- Lets a lamp inside a drone's arm shine down, so that the craft is found at dusk.
- Heights count up from the arm's flat underside.
- Wall: 1.1 mm thick, with a 6.2 mm round hole.
- Lamp: 3 mm LED with a domed end, 5.16 mm high including a base flange 3.8 mm across and 1 mm thick. This part is its only support.
- Neighbours: two screw tubes 5.4 mm across, centred 6.9 mm to either side of the hole. The arm's ceiling is 10.4 mm up, and the lamp's leads need part of that.
- It meets wet grass and knocks on landing, and must not drop out.

Light has to pass and the lamp has to be held, so one clear piece does both. Polycarbonate takes knocks better than acrylic, and the part is a simple moulding with one core pin.

The 6 mm window fills the hole and ends flush with the underside, where grass can't catch it. Behind the wall a flange 8 mm across and 1 mm thick is cemented to the inside. Against a knock from below only the cement holds it, but the flange can't fall out through the hole. Its 4 mm radius leaves 0.2 mm to the screw tubes.

A tube with a 1 mm wall rises to 5.2 mm and takes the lamp in a 3.1 mm bore, with the lamp's flange resting on its end. The bore is 0.1 mm wider than the lamp and doesn't grip it, so the lamp's flange is cemented to the tube's end; otherwise the lamp would shift and rattle. It couldn't come right out: it sits 4.16 mm deep, and over its flange there is only 4.2 mm to the ceiling, part of which its leads take up. The bore stops 1 mm short of the outer face, so the lamp stays behind solid plastic.

The model, in FreeCAD:

```python
"""Arm lens. Outer face on z = 0; its flange is cemented to the inside of the arm's wall."""

import FreeCAD as App
import Part
from FreeCAD import Vector

WALL = 1.0
ARM_WALL = 1.1
ARM_LENS_D = 6
ARM_LENS_FLANGE = 8
LAMP_D = 3
LAMP_FLANGE = (3.8, 1)
LAMP_HEIGHT = 5.16
LAMP_SEAT = 5.2  # from a lens's outer face to the lamp's flange

tube = LAMP_D / 2 + WALL + 0.05
lens = Part.makeCylinder(ARM_LENS_D / 2, ARM_WALL)
flange = Part.makeCylinder(ARM_LENS_FLANGE / 2, WALL, Vector(0, 0, ARM_WALL))
socket = Part.makeCone(tube + 0.05, tube, LAMP_SEAT - ARM_WALL - WALL, Vector(0, 0, ARM_WALL + WALL))
lens = lens.fuse(flange).fuse(socket).removeSplitter()

depth = LAMP_HEIGHT - LAMP_FLANGE[1] + 0.05
lens = lens.cut(Part.makeCylinder(LAMP_D / 2 + 0.05, depth, Vector(0, 0, LAMP_SEAT - depth)))

result = lens
Part.show(result)
```
